Design the front half of the outer skin of a floor-standing station, 444 mm wide, 270 deep and 547 high. From the floor at the front face on the centreline, a matching rear half meets it at y 135 with a 4 mm seam. A robot enters through a bay 390 mm wide and 138 high with 24 mm top corners. Each side needs an opening for a pane: y 92 to 122, z 39 to 90. An inner frame holds the skin: its front wall, 3 mm thick, stands at y 13.3 at (±120, 355) and y 14.6 at (±120, 235), where 3.5 x 13 mm screws come through from behind. Separate covers close the top. Mains parts lie behind it, and feet and the robot knock against it. The volume is 100,000 a year.

A visible skin with mains parts behind it must look good, take knocks and not feed a flame, so I take flame-retardant PC-ABS. Moulding gives the bosses and ribs in the same shot. The wall is 3 mm and the outer corners have a radius of 24 mm. The sides spread from 441 mm at the face to 444 mm at the seam, which is the draft the tool needs.

Four bosses stand 10.3 and 11.6 mm off the wall to meet the leaning frame. Their 2.8 mm pilot holes stop at the wall's inner face, so no screw shows. A grid of ribs 1.7 mm thick and 8 mm high stiffens the broad front above the bay; they are little over half the wall's thickness, to limit sink marks, and end at least 2 mm short of the frame. The side openings lie across the tool's pull and need two slides.

CAD program (CadQuery, mm):

```python
"""Front shell."""

import math
import cadquery as cq

DRAFT = 0.6  # degrees, on walls, ribs and bosses along the pull; the pilot holes have none
LEAN = math.tan(math.radians(DRAFT))
SIDES = (1, -1)
PILOT = {2.2: 1.7, 2.9: 2.3, 3.5: 2.8}  # cored holes for thread-forming screws
BOSS = {2.2: 4.8, 2.9: 6.2, 3.5: 7.4}


def both(*spots):
    """Each spot, and its mirror image across x = 0."""
    return [(s * x, *rest) for x, *rest in spots for s in SIDES]


def inward(y):
    """A workplane at depth y that faces +y; its local axes are -x and z."""
    return cq.Workplane(cq.Plane((0, y, 0), (-1, 0, 0), (0, 1, 0)))


WIDTH, DEPTH, HEIGHT = 444, 270, 547
CORNER, WALL, SEAM = 24, 3, 4
SHELL_RIBS = (128, 165), (215, 255, 340)  # x of the upright ones, z of the level ones
MID = DEPTH / 2
SHELL_DEEP = MID - SEAM / 2
BAY_W = 390
BAY_H = 138
BAY_R = 24
SIDE_WINDOW = (92, 122, 39, 90)  # y0, y1, z0, z1
FRAME_TOP = 385
FRAME_FRONT = 13
FRONT_SCREWS = both((120, 355), (120, 235))  # x, z


def frame_inset(z):
    """How far the inner frame's walls have drawn in at height z."""
    return (FRAME_TOP - z) * LEAN


def shell_block(inset):
    half = WIDTH / 2 - inset
    front = half - (SHELL_DEEP - inset) * LEAN
    back = half + 40 * LEAN
    return (
        cq.Workplane("XY", origin=(0, 0, -1))
        .polyline([(front, inset), (back, SHELL_DEEP + 40), (-back, SHELL_DEEP + 40), (-front, inset)])
        .close()
        .extrude(HEIGHT + 2)
        .edges("|Z")
        .fillet(CORNER - inset)
    )


def shell_skin():
    """Half of the tower's skin: its face lies on y = 0, and it opens toward the seam."""
    envelope = (
        cq.Workplane("XZ", origin=(0, SHELL_DEEP, HEIGHT / 2))
        .rect(2 * WIDTH, HEIGHT)
        .extrude(SHELL_DEEP + 1, taper=DRAFT)
    )
    skin = shell_block(0).cut(shell_block(WALL)).intersect(envelope)

    root = WALL - 0.5
    uprights = (
        inward(root)
        .pushPoints([(x, (150 + 375) / 2) for x, in both(*zip(SHELL_RIBS[0]))])
        .rect(1.7, 375 - 150)
        .extrude(11 - root, taper=DRAFT)
    )
    levels = (
        inward(root)
        .pushPoints([(0, z) for z in SHELL_RIBS[1]])
        .rect(360, 1.7)
        .extrude(11 - root, taper=DRAFT)
    )
    return skin.union(uprights).union(levels)


bay_outline = (
    cq.Sketch()
    .push([(0, (BAY_H - 50) / 2)])
    .rect(BAY_W, BAY_H + 50)
    .reset()
    .vertices()
    .fillet(BAY_R)
)
bay = inward(-1).placeSketch(bay_outline).extrude(WALL + 2, taper=DRAFT)

y0, y1, z0, z1 = SIDE_WINDOW
side_windows = (
    cq.Workplane("YZ")
    .center((y0 + y1) / 2, (z0 + z1) / 2)
    .rect(y1 - y0, z1 - z0)
    .extrude(WIDTH, both=True)
    .edges("|X")
    .fillet(5)
)

result = shell_skin().cut(bay).cut(side_windows)

for x, z in FRONT_SCREWS:
    boss = (
        inward(WALL - 0.5)
        .center(x, z)
        .circle(BOSS[3.5] / 2)
        .extrude(FRAME_FRONT + frame_inset(z) - (WALL - 0.5), taper=DRAFT)
    )
    result = result.union(boss)

pilots = inward(WALL).pushPoints(FRONT_SCREWS).circle(PILOT[3.5] / 2).extrude(20 - WALL)
result = result.cut(pilots)
```
